Under the nose of a mini quadcopter, this cover holds a downward camera and the plug that meets a slide-out battery. Datum: floor under the rotors' centre, nose −y, mm.

- Lower frame: underside z 23; two 3.2 bosses end at z 19, at (±6.8, −27.4), for 1.4 screws.
- Nose: ends at y −35.5, above z 19.2.
- Camera: at (0, −27.4), barrel 6 × 3.2 with its front at z 15.45, base 8 square; it must not turn.
- Battery: belly z 11, 26 wide at the top; joint leans from y −16.5 at z 11 to −18.3 at z 23.
- Plug: neck 4.8 wide and 1.2 long at (−5.4, −20.7), upward from z 17.2; needs 0.25 float each way.
- Latch: barb 4 wide, rear face y −18, tip z 12.25, front sloping up from the tip at 43°; pulls rearward with 6 N.
- A pressure sensor inside needs outside air.
- 200,000 a year.

A knock on the belly and the latch's pull both land here, so I use 1.2 mm walls, 1.1 mm on the slope, in moulded ABS. Everything opens up or down, and the mould needs no slides.

The chin slopes from the nose down to the belly, with a ledge at z 14.2 for the camera to look through. A round surround seats the barrel in a bore of about 6.2 mm and opens into a cone below the lens. Two cheeks, 8.2 mm apart where they hold it, keep the square base from turning.

A bulkhead across the chin has a notch 5.3 mm wide. The plug's 4.8 mm neck drops in from above and keeps its 0.25 mm of float on each side.

The latch's catch is a rib 6 mm wide and 1 mm high with an upright front face at y −17.7. That leaves 0.3 mm to the barb, so it drops in reliably. The barb's sloping front rides up over the rib's rear edge as the battery goes home. The rib's own rear slope starts at z 12.4, above the barb's tip, and only blunts that edge. A 2.2 mm port lets in air.

CAD program (build123d, mm):

```python
"""Chin cover."""

import functools
import math
from build123d import *

WALL = 1.0
THICK_WALL = 1.2
DRAFT = 1.0
PLAY = 0.2
DECK = 23  # underside of the lower frame
CLEAR_D = 1.6
SINK_D = 3.1
BOSS_D = 3.2
SPIGOT_L = 0.5
CAMERA_W = 8
BARREL_D = 6
BARREL_L = 3.2
BELLY, BELLY_HALF, BELLY_ROUND, BELLY_LEAN = 11, 13, 2.5, 3.5
CHIN_FRONT, CHIN_LIP, CHIN_KNEE, CHIN_HALF = -35.5, 19.2, -22.3, 11.2
SPLIT_TOP, SPLIT_BOTTOM = -18.3, -16.5  # y of the joint between chin and battery
LEDGE_Z, LEDGE_Y = 14.2, -24.2
FLOW_Y, FLOW_D, FLOW_Z = -27.4, 10, 15.45
CHIN_SCREW_X, CHIN_BOSS_D, CHIN_BOSS_TOP = 6.8, 5.4, 19.5
PORT_Y, PORT_D, PORT_RING_D = -19.5, 2.2, 5.4
BULKHEAD_Y, CHIN_TIE_TOP = -20.7, DECK - 1
CATCH_Y, CATCH_H, CATCH_W = -17.7, 1, 6
POWER_X = -5.4
POWER_W = 7
PLUG_FLOAT = 0.25
BOARD_T = 0.8
CHARGE_Z = 16.4


def slope(degrees):
    return math.tan(math.radians(degrees))


def level(z):
    return Plane.XY.offset(z)


def across(y):
    """The x-z plane at y; it faces the nose."""
    return Plane.XZ.offset(-y)


def outline(corners, plane=Plane.XY):
    """A face through corners (u, v) or (u, v, radius)."""
    face = Face(Wire.make_polygon([(c[0], c[1], 0) for c in corners]))
    for c in corners:
        if len(c) > 2:
            face = face.fillet_2d(c[2], [face.vertices().sort_by_distance((c[0], c[1], 0))[0]])
    return plane * face


def both(half):
    """The corners of an outline that is symmetric about u = 0."""
    return [*half, *((-c[0], *c[1:]) for c in reversed(half))]


def oblong(u0, u1, v0, v1, plane):
    return outline([(u0, v0), (u1, v0), (u1, v1), (u0, v1)], plane)


def drafted(face, way, degrees=DRAFT):
    """The face drawn out along a vector, narrowing as it goes."""
    solid, way = Solid.extrude(face, way), Vector(way).normalized()
    sides = [f for f in solid.faces() if abs(f.normal_at().dot(way)) < 0.01]
    return solid.draft(sides, Plane(face.center(), z_dir=way), degrees)


def post(at, d, length, degrees=DRAFT / 2, way=(0, 0, 1)):
    """A round post or cored hole: d at its start, narrowing along its way (widening if degrees is negative)."""
    return Solid.make_cone(d / 2, d / 2 - length * slope(degrees), length, Plane(at, z_dir=way))


def belly_section(half, bottom, inset, y, top=DECK):
    low = half - inset - (DECK - bottom) * slope(BELLY_LEAN)
    return outline(both([(half - inset + (top - DECK) * slope(BELLY_LEAN), top), (low, bottom + inset, BELLY_ROUND - inset)]), across(y))


def split_at(z):
    """y of the leaning joint between chin and battery."""
    return SPLIT_BOTTOM + (SPLIT_TOP - SPLIT_BOTTOM) * (z - BELLY) / (DECK - BELLY)


def chin_body(inset):
    """The sloping chin, with the ledge that the downward camera looks through."""
    rows = [(CHIN_FRONT, CHIN_HALF, CHIN_LIP), (CHIN_KNEE, BELLY_HALF - 0.2, BELLY), (SPLIT_TOP, BELLY_HALF, BELLY), (-14, BELLY_HALF, BELLY)]
    with BuildPart() as body:
        loft([belly_section(half, z + (0.1 * inset if y < SPLIT_TOP else 0), inset, y, DECK + inset) for y, half, z in rows], ruled=True)
        step = [(FLOW_Y - 4, LEDGE_Z + inset), (LEDGE_Y + 0.6 * inset, LEDGE_Z + inset, 0.5 + inset), (CHIN_KNEE + 0.8 + 1.7 * inset, BELLY - 1), (FLOW_Y - 4, BELLY - 1)]
        if inset:
            step[0], step[3] = (FLOW_Y - 2, LEDGE_Z + inset), (FLOW_Y - 2, BELLY - 1)
        extrude(outline(step, Plane.YZ), 15, both=True, mode=Mode.SUBTRACT)
    return body.part


@functools.cache
def make_chin_cover():
    """Holds the downward camera and the battery's plug, and catches the battery's latch."""
    floor, seat, down = BELLY + THICK_WALL, FLOW_Z + BARREL_L, (0, 0, -1)
    with BuildPart() as chin:
        add(chin_body(0))
        add(chin_body(THICK_WALL), mode=Mode.SUBTRACT)
        # Low wall that ties the sides together behind the nose
        with BuildPart(mode=Mode.PRIVATE) as tie:
            extrude(oblong(-15, 15, BELLY, CHIN_TIE_TOP, across(CHIN_FRONT)), THICK_WALL, dir=(0, 1, 0))
            add(chin_body(WALL / 2), mode=Mode.INTERSECT)
        add(tie.part)
        # Bulkhead with the plug's notch
        with BuildPart(mode=Mode.PRIVATE) as bulkhead:
            add(drafted(oblong(-15, 15, BULKHEAD_Y - 0.62, BULKHEAD_Y + 0.62, level(floor - 0.5)), (0, 0, DECK - floor + 0.2), 0.6))
            add(chin_body(WALL / 2), mode=Mode.INTERSECT)
            half, low = POWER_W / 2 - 1.1 + PLUG_FLOAT, CHARGE_Z + BOARD_T
            cut = both([(half, low), (half + 0.05, DECK - 1.3), (half + 0.6, DECK)])
            extrude(outline([(POWER_X + u, v) for u, v in cut], across(BULKHEAD_Y)), 1, both=True, mode=Mode.SUBTRACT)
            extrude(outline([(1, DECK), (5, low), (15, low), (15, DECK)], across(BULKHEAD_Y)), 1, both=True, mode=Mode.SUBTRACT)
        add(bulkhead.part)
        root = chin.edges(Select.NEW)
        fillet(root.filter_by_position(Axis.Y, BULKHEAD_Y + 0.3, 0), WALL / 2)
        fillet(root.filter_by_position(Axis.Y, CHIN_KNEE, BULKHEAD_Y - 0.3), THICK_WALL / 4)
        rib = [(CATCH_Y, floor - 0.1), (CATCH_Y, floor + CATCH_H), (CATCH_Y + 0.5, floor + CATCH_H), (SPLIT_BOTTOM, floor - 0.1)]
        extrude(outline(rib, Plane.YZ), CATCH_W / 2, both=True)
        extrude(outline([(split_at(z), z) for z in (BELLY - 1, DECK + 1)] + [(0, DECK + 1), (0, BELLY - 1)], Plane.YZ), 15, both=True, mode=Mode.SUBTRACT)
        # Lens surround and the two screw ears
        rim, r = LEDGE_Z - 0.3, FLOW_D / 2
        surround = [(0, rim), (r, rim, 0.4), (r, seat - 1.3), (r - 0.6, seat), (0, seat)]
        revolve(Location((0, FLOW_Y, 0)) * outline(surround, Plane.XZ), Axis((0, FLOW_Y, 0), (0, 0, 1)))
        ears = [(side * CHIN_SCREW_X, FLOW_Y) for side in (1, -1)]
        ear = outline([(0, LEDGE_Z), (CHIN_BOSS_D / 2, LEDGE_Z), (CHIN_BOSS_D / 2, LEDGE_Z + 2.6), (CHIN_BOSS_D / 2 - 0.05, CHIN_BOSS_TOP), (0, CHIN_BOSS_TOP)], Plane.XZ)
        for x, y in ears:
            revolve(Location((x, y, 0), 90) * ear, Axis((x, y, 0), (0, 0, 1)))
        # Two cheeks that hold the camera's square base true to the aircraft's axes
        with BuildPart(mode=Mode.PRIVATE) as cheeks:
            x, top = CAMERA_W / 2 + 0.05, CHIN_BOSS_TOP
            section = [(x, LEDGE_Z), (x + THICK_WALL + 0.25, LEDGE_Z), (x + THICK_WALL + 0.15, top), (x + 0.25, top), (x + 0.05, top - 0.25)]
            extrude(outline(section, across(FLOW_Y)), CAMERA_W / 2, both=True)
            add(drafted(oblong(0, 2 * x, FLOW_Y - x + 0.2, FLOW_Y + x - 0.2, level(LEDGE_Z)), (0, 0, top - LEDGE_Z)), mode=Mode.INTERSECT)
            add(chin_body(WALL / 2), mode=Mode.INTERSECT)
            mirror(about=Plane.YZ)
        add(cheeks.part)
        bore = [(0, BELLY), (r - 0.9, BELLY), (r - 1, rim), (BARREL_D / 2 - 0.6, FLOW_Z - 0.3), (BARREL_D / 2 - 0.6, FLOW_Z - 0.05), (BARREL_D / 2 + 0.08, FLOW_Z - 0.05), (BARREL_D / 2 + 0.15, seat), (0, seat)]
        revolve(Location((0, FLOW_Y, 0)) * outline(bore, Plane.XZ), Axis((0, FLOW_Y, 0), (0, 0, 1)), mode=Mode.SUBTRACT)
        add([post((x, y, CHIN_BOSS_TOP - SPIGOT_L - WALL), SINK_D, 4, -DRAFT, down) for x, y in ears], mode=Mode.SUBTRACT)
        with Locations(*((x, y, CHIN_BOSS_TOP) for x, y in ears)):
            CounterBoreHole(CLEAR_D / 2, (BOSS_D + PLAY) / 2, SPIGOT_L, 3)
        # The barometer's air port, with its ring
        with Locations(Plane((0, PORT_Y, BELLY), z_dir=down)):
            CounterSinkHole(PORT_D / 2, PORT_D / 2 + 0.4, WALL + 0.3, 90)
        with BuildSketch(level(BELLY)):
            with Locations((0, PORT_Y)):
                Circle(PORT_RING_D / 2)
                Circle(PORT_RING_D / 2 - 0.4, mode=Mode.SUBTRACT)
        extrude(amount=0.25, mode=Mode.SUBTRACT)
    return chin.part


result = make_chin_cover()
```
